This part joins an engraver's head to the two shafts it slides on. Datum: the head's flat back, midway between the shafts at their height; x/z in mm.

- Shafts: 16 mm, ends tapped M6, at ±41/0, behind.
- Head: four M5 threads at ±26/−5 and ±26/19; two 4.02 mm holes, 4.5 deep, at ±22/5 for 4 mm locating pins that are pressed into this part.
- A protecting tube with a 16 mm spigot goes over the ball screw at 0/3.
- Leads with plugs pass at 10/16 and need a 12 mm opening without sharp edges.
- Arm shell round it: inside 137 wide at z −12, narrowing to 125 under a flat roof at z 25. Four M3 screws come down through the roof at x ±35 and ±54, 5 behind the datum.
- Bearings come within 15 of the head's back, with 3 mm buffers between.
- Load: about 2 kg of head, and 100 N at the cutter, 90 below the shafts.
- Yearly need: 500.

The position of both shaft seats decides whether the slide runs freely, so the plate is milled from 6061 with its outline and both seats in one set-up.

It is 10 mm thick, which leaves 2 mm of free way before the buffers. Each shaft sits 5 mm deep in a seat with 0.02 mm of clearance and is pulled home by a countersunk M6 screw from the front, so the head can lie flat. A 100 N push at the cutter is 9 N m, or 4.5 N m a shaft. An M6 screw at 5 kN keeps the whole joint shut up to about 5,000 × 16 / 8 = 10 N m.

The head's M5 screws are sunk 5 mm into the back. The outline follows the shell with 0.5 mm to spare at the sides and meets its roof. The tube's bore is 16.1 mm, and the 12 mm cable hole is countersunk on both faces.

The model, in build123d:

```python
"""Arm plate. x runs to the right, seen from the front, and y backward from the head's back; z is the height over the bench that the machine stands on, with the shafts' axes at 168."""

import math
from typing import NamedTuple
from build123d import *

SHAFT_D = 16
BLOCK_AXIS = 19
LOCATOR, LOCATOR_SEAT = (4, 10), 6  # locating pins, and how deep they are pressed
PLATE_Z = 143
PLATE_T = 6
PLATE_TOP = PLATE_Z + PLATE_T
Y_SHAFT_Z = PLATE_TOP + BLOCK_AXIS
Y_SHAFTS_X = (-41, 41)
SEAT_DEPTH = 5
DRIVE_H = 22
Y_SCREW_Z = PLATE_TOP + DRIVE_H
ARM_Z, ARM_HALF, ARM_ROOF, ARM_WALL = (156, 196), (72, 66), 193, 3.5
ARM_PLATE_T = 10
ARM_BOLTS, ARM_PINS = [(x, z) for x in (-26, 26) for z in (163, 187)], [(x, 173) for x in (-22, 22)]
ARM_CABLE = (10, 184)
CABLE_HOLE = 12
GUARD_SPIGOT = 16
DOWN = (0, 0, -1)
FRONT = (0, -1, 0)
BACK = (0, 1, 0)
PITCH = {2: 0.4, 2.5: 0.45, 3: 0.5, 4: 0.7, 5: 0.8, 6: 1, 8: 1.25, 10: 1.5}
CLEAR = {2: 2.4, 2.5: 2.9, 3: 3.4, 4: 4.5, 5: 5.5, 6: 6.6, 8: 9}
SINK = {3: 6.8, 4: 9, 6: 13.5}  # ISO 10642 heads
DRILL_POINT = 140
PRESS = 0.03
ADD = Mode.ADD
CUT = Mode.SUBTRACT


class Holes(NamedTuple):
    """A pattern of holes. kind: drill, flat (flat-bottomed), tap, ream, bore or sink (a lead-in alone); at: their mouths; way: into the piece."""
    kind: str
    d: float
    depth: float
    way: tuple
    at: list
    through: bool = False
    sink: float = 0  # 90 degree countersink or lead-in
    recess: tuple = ()  # counterbore: diameter, depth
    fine: float = 0  # a thread's pitch, if it isn't the coarse one

    @property
    def pitch(self):
        return self.fine or PITCH.get(self.d, 0)


def tan(degrees):
    return math.tan(math.radians(degrees))


def at_height(points, z):
    return [(x, y, z) for x, y in points]


def across_y(sketch, y0, y1, mode=ADD):
    """A sketch on Plane.XZ, extruded from y0 to y1."""
    return extrude(Pos(0, y0, 0) * sketch, y1 - y0, dir=BACK, mode=mode)


def spun(profile, at, way):
    """A solid of revolution: (radius, distance along way from the point at)."""
    plane = Plane(at, z_dir=way)
    face = Face(Wire.make_polygon([plane.from_local_coords((r, 0, s)) for r, s in profile]))
    return Solid.revolve(face, 360, Axis(at, way))


def drill(*patterns):
    """Cuts patterns of holes. Threads are plain at the major diameter; a blind one has three pitches of core hole under it."""
    for h in patterns:
        r, point = h.d / 2, tan(90 - DRILL_POINT / 2)
        mouth = [(h.sink / 2, 0), (r, h.sink / 2 - r)] if h.sink else [(r, 0)]
        if h.recess:
            mouth = [(h.recess[0] / 2, 0), (h.recess[0] / 2, h.recess[1]), (r, h.recess[1])]
        if h.through or h.kind in ("flat", "bore"):
            end = [(r, h.depth), (0, h.depth)]
        elif h.kind == "drill":
            end = [(r, h.depth), (0, h.depth + r * point)]
        else:
            core, more = (round(h.d - h.pitch, 2) / 2, 3 * h.pitch) if h.kind == "tap" else (round(h.d - 0.2, 1) / 2, 1)
            end = [(r, h.depth), (core, h.depth), (core, h.depth + more), (0, h.depth + more + core * point)]
        add([spun([(0, 0), *mouth, *end], at, h.way) for at in h.at], mode=CUT)


def pin_seats(way, at):
    """Locating pins are pressed into these."""
    return Holes("ream", LOCATOR[0] - PRESS, LOCATOR_SEAT, way, at, sink=LOCATOR[0] + 0.6)


def arm_section(inset, low):
    """The arm's outline: a flat roof, and sides that belly out toward the open bottom."""
    bottom, top = ARM_HALF[0] - inset, ARM_HALF[1] - inset
    high = ARM_Z[1] if not inset else ARM_ROOF
    belly = (ARM_HALF[0] - 2 - inset, sum(ARM_Z) / 2)
    with BuildSketch(Plane.XZ) as section:
        with BuildLine():
            for s in (-1, 1):
                ThreePointArc((s * bottom, low), (s * belly[0], belly[1]), (s * top, high))
            Line((-top, high), (top, high))
            Line((-bottom, low), (bottom, low))
        make_face()
        fillet(section.vertices().group_by(Axis.Y)[-1], 5 if not inset else 2)
    return section.sketch


FRONT_ROOF_SCREWS = [(x, ARM_PLATE_T / 2) for x in (-54, -35, 35, 54)]
ARM_PLATE_HOLES = {
    "seats": Holes("bore", SHAFT_D + 0.02, SEAT_DEPTH, FRONT, [(x, ARM_PLATE_T, Y_SHAFT_Z) for x in Y_SHAFTS_X], sink=SHAFT_D + 1),
    "shafts": Holes("drill", CLEAR[6], ARM_PLATE_T, BACK, [(x, 0, Y_SHAFT_Z) for x in Y_SHAFTS_X], True, SINK[6]),
    "head": Holes("drill", CLEAR[5], ARM_PLATE_T, FRONT, [(x, ARM_PLATE_T, z) for x, z in ARM_BOLTS], True, recess=(9, 5)),
    "pins": pin_seats(BACK, [(x, 0, z) for x, z in ARM_PINS]),
    "guard": Holes("bore", GUARD_SPIGOT + 0.1, ARM_PLATE_T, FRONT, [(0, ARM_PLATE_T, Y_SCREW_Z)], True, GUARD_SPIGOT + 0.7),
    "cable": Holes("drill", CABLE_HOLE, ARM_PLATE_T, FRONT, [(ARM_CABLE[0], ARM_PLATE_T, ARM_CABLE[1])], True, CABLE_HOLE + 1.5),
    "cable's far mouth": Holes("sink", CABLE_HOLE, 1, BACK, [(ARM_CABLE[0], 0, ARM_CABLE[1])], True, CABLE_HOLE + 1),
    "roof": Holes("tap", 3, 8, DOWN, at_height(FRONT_ROOF_SCREWS, ARM_ROOF)),
}

with BuildPart() as part:
    across_y(arm_section(ARM_WALL + 0.5, ARM_Z[0]), 0, ARM_PLATE_T)
    drill(*ARM_PLATE_HOLES.values())

result = part.part
```
